- Holds a motor head on the hollow neck that it swivels on, and clamps the inner rings of the swivel's bearings through the floor of the housing.
- Datum: the inside of that floor. The neck comes up through a 20 mm hole and its M20 × 1 thread ends 4 mm above datum.
- The floor lies at the bottom of a round chamber, 26 mm across and 37 mm deep, open at the top. The tool has to come in there.
- A moving flange, 19 mm across and on the neck's axis, comes down to 5.2 mm above datum.
- Up to 120 N of shaking and cutting force tries to part the joint, 267 times a second.
- Yearly need: 800.

There is no room for a spanner round the nut, so it has to be driven from above. I cut two crossing slots in its top face, 3 mm wide and 1.5 mm deep. They give four notches for a face spanner that reaches down the chamber.

The nut is 25 mm across, which leaves 0.5 mm all round in the bore. It is 4 mm thick, flush with the end of the neck and 1.2 mm below the moving flange. At 1 mm pitch that leaves about three full turns of thread after the chamfers, ample for 120 N plus the clamping force.

Under the nut a ring about 1.9 mm wide bears on the floor, after the edges are broken by 0.3 mm.

It is turned from free-cutting steel 11SMnPb30. Because the joint shakes, the thread gets medium threadlocker.

The part in build123d (millimetres):

```python
"""Locknut."""

from build123d import *

EDGE = 0.3


def ring(inner, outer, length, edge=EDGE):
    """Outside and inside of a plain ring with broken edges."""
    return ([(outer - 2 * edge, 0), (outer, edge), (outer, length - edge), (outer - 2 * edge, length)],
            [(inner + 2 * edge, 0), (inner, edge), (inner, length - edge), (inner + 2 * edge, length)])


NUT_D = 25
NUT_H = 4
NUT_THREAD = 20
KEY_SLOT = (3, 1.5)  # width and depth of the slots for a face spanner
NUT_OUT, NUT_IN = ring(NUT_THREAD, NUT_D, NUT_H)


def half_section(outside, inside=()):
    """The half section of a turned piece."""
    back = list(inside)[::-1] or [(0, outside[-1][1]), (0, outside[0][1])]
    with BuildSketch(Plane.XZ) as section:
        Polygon(*[(d / 2, z) for d, z in [*outside, *back]], align=None)
    return section.sketch


DOWN = (Align.CENTER, Align.CENTER, Align.MAX)

with BuildPart() as nut:
    revolve(half_section(NUT_OUT, NUT_IN), Axis.Z)
    with Locations((0, 0, NUT_H)), PolarLocations(0, 2, angular_range=180):
        Box(NUT_D + 1, *KEY_SLOT, align=DOWN, mode=Mode.SUBTRACT)

result = nut.part
```
